- Stiffens a mower's deck under its blade motor. One rib stands ahead of the motor and one behind.
- Datum: the deck's top face, and the spindle's axis.
- Deck plate: 2.5 mm steel.
- Two side rails: inner faces 200 mm either side of the axis, at least 20 mm high where the rib meets them.
- Motor: flange radius 84 mm. The rib's middle plane is 95 mm from the axis.
- Room above the plate: 50 mm, below the battery's cradle.
- Motor and cutter weigh about 10 kg and turn at 3,000 rpm, which shakes the deck at 50 Hz. Its own frequency should be about twice that.
- Ribs and rails enclose a well that catches rain.
- 600 a year, two per mower.

Frequency matters here, not strength. Height stiffens a rib with its cube, so I use thin plate on edge: 3 mm S235, laser-cut and welded to deck and rails.

Two ribs 45 mm high over a 400 mm span give about 7,200 N/mm at the middle. With 10 kg that makes about 135 Hz. The tapered ends and the give of rails and plate bring it down; I expect about 110 Hz, to be checked on the first deck. At 20 mm high all along, the same sum gives 40 Hz, too close to the blade's 50.

The full height runs 90 mm either side of the middle, then slopes to 20 mm at the rails. It stays under the 50 mm limit, and the rib clears the motor's flange by 9.5 mm.

Two half-round arches of 10 mm radius in the foot, 175 mm from the middle, drain the well.

The model, in OpenSCAD:

```openscad
// Deck rib. From rail to rail, ahead of and behind the motor: the two keep its bounce and rocking over 100 Hz, twice the blade's speed.
// z = 0 is the deck's top face and x = 0 is level with the spindle's axis, but y = 0 is the rib's own middle plane, 95 from that axis.

$fn = 96;

SIDES = [1, -1];
RAIL_X = 200;
RAIL_H = 20;
RIB_T = 3;
RIB_H = 45;
RIB_FLAT = 90;
RIB_R = 20;  // rounds the corners where the flat top meets the slopes
DRAIN_X = 175;  // arches in the ribs' feet let rain out of the well round the motor
DRAIN_R = 10;

function arc(centre, r, from, to, steps = 8) =
    [for (i = [0:steps])
        let (a = from + (to - from) * i / steps)
        centre + r * [cos(a), sin(a)]];

module outline() {
    slope = atan2(RIB_H - RAIL_H, RAIL_X - RIB_FLAT);
    x = RIB_FLAT - RIB_R * tan(slope / 2);
    y = RIB_H - RIB_R;
    polygon(concat(
        [[-RAIL_X, 0], [RAIL_X, 0], [RAIL_X, RAIL_H]],
        arc([x, y], RIB_R, 90 - slope, 90),
        arc([-x, y], RIB_R, 90, 90 + slope),
        [[-RAIL_X, RAIL_H]]
    ));
}

module rib() {
    rotate([90, 0, 0])
        linear_extrude(height = RIB_T, center = true)
            difference() {
                outline();
                for (side = SIDES)
                    translate([side * DRAIN_X, 0])
                        circle(r = DRAIN_R);
            }
}

rib();
```
